This forearm of a drawing robot carries the pen head. Origin: elbow axis, underside; x toward the tip axis at 170. Angles are from x.

- Elbow: holds the outer rings of two flanged bearings, 20 x 27 x 4, flange 28.5 x 0.8, from both sides, without the rings touching.
- Tip: a hollow pivot, 24.99 mm across, is fixed here from above; its lower end, at z = 3, has M2 threads at radius 10.2, at 0°, 120° and 240°. A bearing's inner ring, 27.1 across, rests on this part at z = 7.
- A 9.5 mm pen passes down the tip axis.
- The head hangs below: M2.5 screws at radius 16.3, at -9.5°, 110.5° and 230.5°; 3 mm dowels at 20.5° and 200.5°.
- A cable clip on top covers x = 73.5 to 96.5, y = -19.5 to -3.5, with M2.5 screws at (78, -7.5), (92, -7.5).
- Near both ends, other links pass at z = 8.
- Head 140 g; 1 N at the pen may bend it by 0.1 mm.
- 150 a year.

The pen's place depends on this part's hole positions, so it is milled from 6061. Tip socket, dowel holes and elbow seat come from one set-up.

The plate is 6.5 mm thick. A 0.4 mm land under the elbow keeps the two bearings 0.5 mm apart, and a 0.5 mm land at the tip brings the inner ring's rest to z = 7. The pivot sits in a socket 4 mm deep. The 3 mm floor below takes countersunk M2 screws and a 12 mm hole for the pen.

Ends of 20 mm radius leave about 2.5 mm of metal outside the head's threads. The two dowels are pressed in; they locate the head, and its screws only clamp.

Four slots, 6 mm wide, take out 19 g. On the clip's side they are shorter, so its threads find solid metal. At the slots 28 mm of width remains, and 1 N bends the forearm by less than 170³ / (3 x 69,000 x 641) = 0.04 mm.

CAD program (CadQuery, mm):

```python
"""Right forearm."""

import cadquery as cq

CLEARANCE = {2: 2.4, 2.5: 2.9, 3: 3.4}
SINK = 2.24  # ISO 10642 head, in thread diameters
EDGE = 0.5  # chamfer on plates and links
LEAD = 0.3  # lead-in on seats and pilots
BREAK = 0.3  # chamfer on the rims of slots, recesses and openings
SLIP = 0.03
PRESS = 0.02
F6704 = (20, 27, 4, 28.5, 0.8)
F6705 = (25, 32, 4, 34, 1)
FOREARM = 170
LINK_T = 6.5
LINK_GAP = 1.5
LINK_R = 20
SLOT_WIDTH, SLOT_ROW, SLOTS, SHORT_SLOTS = 6, 7.5, [(33, 83), (90, 140)], [(33, 72), (98, 140)]
EYE_LAND, EYE_DROP = 30, 0.4  # a land under each elbow's eye keeps the rings of its two bearings apart
TIP_LAND = 27.5
TIP_SOCKET = 4
TIP_SCREW_R = 10.2
TIP_RISE = LINK_GAP - F6705[4]
HEAD_SCREW_R, HEAD_SCREW_ANGLES, HEAD_DOWEL_ANGLES, DOWEL_D = 16.3, (60, 180, 300), (90, 270), 3
HEAD_ANGLE = -69.5  # against the right forearm: the head faces forward when the arm is folded
HEAD_PEN_HOLE = 12
FOREARM_CLIP_SCREWS = [(78, -7.5), (92, -7.5)]


def forearm_slots(outer_row):
    slots = cq.Workplane("XY")
    for y, row in ((SLOT_ROW, SLOTS), (-SLOT_ROW, outer_row)):
        for start, end in row:
            slot = (
                cq.Workplane("XY", origin=((start + end) / 2, y, 0))
                .slot2D(end - start, SLOT_WIDTH)
                .extrude(LINK_T)
            )
            slots = slots.add(slot)
    return slots.combine()


link = (
    cq.Workplane("XY", origin=(FOREARM / 2, 0, 0))
    .slot2D(FOREARM + 2 * LINK_R, 2 * LINK_R)
    .extrude(LINK_T)
    .faces("|Z")
    .edges()
    .chamfer(EDGE)
)

link = (
    link.cut(forearm_slots(SHORT_SLOTS))
    .faces("|Z")
    .edges(cq.selectors.BoxSelector((30, -15, -1), (143, 15, LINK_T + 1)))
    .chamfer(BREAK)
)

# The lower bearing's flange lies on a land under the link.
eye_d = F6704[1] - PRESS
link = (
    link.union(cq.Workplane("XY", origin=(0, 0, -EYE_DROP)).circle(EYE_LAND / 2).extrude(EYE_DROP))
    .copyWorkplane(cq.Workplane("XY", origin=(0, 0, LINK_T)))
    .hole(eye_d)
    .edges("%CIRCLE")
    .filter(lambda e: abs(e.radius() - eye_d / 2) < 1e-4)
    .chamfer(LEAD)
)

link = (
    link.union(cq.Workplane("XY", origin=(FOREARM, 0, LINK_T)).circle(TIP_LAND / 2).extrude(TIP_RISE))
    .copyWorkplane(cq.Workplane("XY", origin=(FOREARM, 0, LINK_T + TIP_RISE)))
    .cboreHole(HEAD_PEN_HOLE, F6705[0] + SLIP, TIP_SOCKET)
    .faces(">Z")
    .edges(cq.selectors.RadiusNthSelector(0))
    .chamfer(LEAD)
)

underside = cq.Plane(origin=(FOREARM, 0, 0), xDir=(1, 0, 0), normal=(0, 0, -1))
link = (
    link.copyWorkplane(cq.Workplane(underside))
    .polarArray(TIP_SCREW_R, 0, 360, 3)
    .cskHole(CLEARANCE[2], SINK * 2, 90)
)

link = (
    link.copyWorkplane(cq.Workplane("XY", origin=(FOREARM, 0, LINK_T)))
    .polarArray(HEAD_SCREW_R, HEAD_SCREW_ANGLES[0] + HEAD_ANGLE, 360, len(HEAD_SCREW_ANGLES))
    .hole(2.5)
    .polarArray(HEAD_SCREW_R, HEAD_DOWEL_ANGLES[0] + HEAD_ANGLE, 360, len(HEAD_DOWEL_ANGLES))
    .hole(DOWEL_D - PRESS)  # the dowels centre the head on the tip's axis
    .copyWorkplane(cq.Workplane("XY", origin=(0, 0, LINK_T)))
    .pushPoints(FOREARM_CLIP_SCREWS)
    .hole(2.5)
)

result = link
```
